- Hinge and spring in one, between a roughness tester's pick-up holder and the slide that tows it. It must have no play.
- Datum: a sharp step across the holder, x = 0, and the pick-up's centre line, y = 0; in mm.
- Holder: 8.8 wide, seat from x 0 to 4.7, two M1.6 threads at x 2.2, y ±1.8.
- Slide: seat from x 11.2 to 15.2, y up to 3.6, two M1.6 threads at x 13.2, y ±1.8. A flank at y −5.2, from x 11.2 to 20.2, runs parallel to the guide shaft; the pick-up must be aimed by it.
- Force: about 0.16 N down at the skid, 98.7 mm ahead of the middle of the hinge. With the pick-up's weight the skid may press with 0.4 N at most.
- Motion: the skid lifts by up to 1.66°.
- Worst case: a snagged pick-up is pulled with 37 N.
- 3,000 a year, used near oil.

A leaf bends without play or friction, so I use one as the hinge and let it press the skid down as well. It is laser-cut from 0.2 mm spring steel.

The waist is 4.6 mm wide and 6.5 mm long between its clamps. It lies flat when fitted; free, it is bent by 10°. That gives 193,000 × 0.00307 × 0.175 / 6.5 = 16 N·mm, or 0.16 N at the skid. Strip 0.3 mm thick would press 3.4 times as hard, 0.54 N, which is over the limit.

With the skid fully lifted the bend is 11.7° and the stress 193,000 × 0.2 × 0.204 / (2 × 6.5) = 605 MPa, which spring-hard strip stands. A 37 N snag adds 40 MPa of tension.

The screw holes are 1.8 mm for M1.6, so the screws can't aim the pick-up. The edges do: the front one butts on the holder's step, and a tail at the back lies along the slide's flank over 8 mm. All corners have a 0.5 mm radius, which spares the ends of the waist a sharp notch.

The model, in CadQuery:

```python
"""Skid spring. Its front edge butts on the holder's step and its tail on the slide's flank; the two edges are cut square to each other.

The holder's step lies at x = 64.3 here, not at 0; z points up. Drawn flat, as fitted: free, the waist is bent by 10 degrees, with the holder's end down.
"""

import cadquery as cq

SIDES = (-1, 1)


def grown(span, by):
    return span[0] - by, span[1] + by


FRAME_W = 19.8
TRACE, PARK = 17.5, 1.5  # the slide's travel while it measures, and the rest behind it, where the skid is lifted
STROKE, OVERRUN = TRACE + PARK, 0.5  # the slide's whole travel, and how much further on it meets a fixed stop
FRONT_WALL = 11.5
REAR_WALL = 104
BLOCK_X = grown((FRONT_WALL, REAR_WALL - STROKE), -OVERRUN)
BLOCK_Y = (0.5 - FRAME_W / 2, -5)
LEAF_T = 0.2
LEAF_X = (69, 75.5)
LEAF_W = 4.6
SIDE_ARM_X = (71.5, 79.5)
SIDE_ARM_Y = 3.6
DATUM_Y, LEAF_TAIL = BLOCK_Y[1] - 0.2, 2.5  # the skid spring's tail lies along this milled flank, and so aims the detector along the main shaft
PAIR_Y = 1.8  # screws that stand side by side
SUPPORT_SCREW_X = 77.5
HOLDER_SCREW_X = 66.5
SMALL_CLEAR = 1.8
TUBE_X = (-7.5, 31.5)
HOLDER_X = (TUBE_X[1], 50, HOLDER_SCREW_X - 2.2, LEAF_X[0])
HOLDER_W = 8.8


def pair(x):
    return [(x, side * PAIR_Y) for side in SIDES]


front, (start, end), back = HOLDER_X[2], LEAF_X, SIDE_ARM_X[1]
half, waist, tail = HOLDER_W / 2, LEAF_W / 2, DATUM_Y + LEAF_TAIL
outline = [(front, -half), (start, -half), (start, -waist), (end, -waist), (end, DATUM_Y), (BLOCK_X[1], DATUM_Y), (BLOCK_X[1], tail), (back, tail),
           (back, SIDE_ARM_Y), (end, SIDE_ARM_Y), (end, waist), (start, waist), (start, half), (front, half)]
spring = (
    cq.Workplane("XY")
    .polyline(outline)
    .close()
    .extrude(LEAF_T)
    .edges("|Z")
    .fillet(0.5)
    .faces(">Z")
    .workplane(origin=(0, 0, LEAF_T))
    .pushPoints(pair(HOLDER_SCREW_X) + pair(SUPPORT_SCREW_X))
    .hole(SMALL_CLEAR)
)

result = spring
```
